- Carries the brand on the front of a hand-held pipe cutter.
- Seat: a flat recess in a powder-coated aluminium casting, 25.3 × 8.9 mm at its floor, 0.4 mm deep, with corners of about 1 mm radius. Its walls lean outward by 5°. At the end toward the jaws the casting slopes away, so the recess is open there and the last 1.5 to 2.6 mm of its floor is missing.
- It may stand at most 1.5 mm proud of the casting, and must not catch on a glove or a tool bag.
- There is no access from behind once the case is closed, and the badge goes on last.
- No load but rubbing and knocks; rain and grit.
- 50,000 a year, at a cost of cents.

With no access from behind, the badge is glued into its recess. That leaves a plain plate with no pins or clips, injection moulded in black ABS at a cost that suits a piece of trim.

It measures 22 × 8.6 mm and lies at the closed end of the recess. There and on each side 0.15 mm is free for the coating and for placing it by hand. The corners have a radius of 0.8 mm to follow the recess.

At 1.2 mm thick it is stiff enough to handle and stands 0.8 mm proud where the recess is whole. A rounding of 0.65 mm along the whole upper rim lets gloves and bag cloth slide over it.

The end toward the jaws sets the length and the thickness. A plate of 25 × 1.5 mm, which fills the recess, would overhang the floor there by 1.4 to 2.5 mm, with a gap of up to 0.8 mm beneath, and stand up to 2.3 mm above the casting where 1.5 mm is allowed, so it could catch and be prised off. Along its shorter side the floor measures 25.3 − 2.6 = 22.7 mm, so the badge, 0.15 mm off the closed end, rests on it whole with 0.55 mm to spare. At the open end it stands its full 1.2 mm above the floor, which leaves 0.3 mm for the glue. The sides have 3° of draft, and the gate sits at one end, on the narrow edge. The face is left plain for the brand.

CAD program (OpenSCAD, mm):

```openscad
// Badge.

$fn = 96;

BADGE_L = 22;  // ends short of the recess's open end
BADGE_W = 8.6;
BADGE_T = 1.2;
BADGE_X = 1.5;  // from the middle of the recess, away from the jaws

CORNER_R = 0.8;  // at the base
TAPER = 3;       // degrees
EDGE_R = 0.65;   // fillet around the top face

// One corner post: a tapered side that runs into the top fillet
module badge_corner() {
    steps = 24;
    arc_z = BADGE_T - EDGE_R;
    arc_x = CORNER_R - arc_z * tan(TAPER) - EDGE_R / cos(TAPER);

    rotate_extrude()
        polygon(concat(
            [[0, 0], [CORNER_R, 0]],
            [for (i = [0 : steps])
                let (a = TAPER + (90 - TAPER) * i / steps)
                [arc_x + EDGE_R * cos(a), arc_z + EDGE_R * sin(a)]],
            [[0, BADGE_T]]
        ));
}

module badge() {
    hull()
        for (x = [-1, 1], y = [-1, 1])
            translate([x * (BADGE_L / 2 - CORNER_R), y * (BADGE_W / 2 - CORNER_R), 0])
                badge_corner();
}

translate([BADGE_X, 0, 0])
    badge();
```
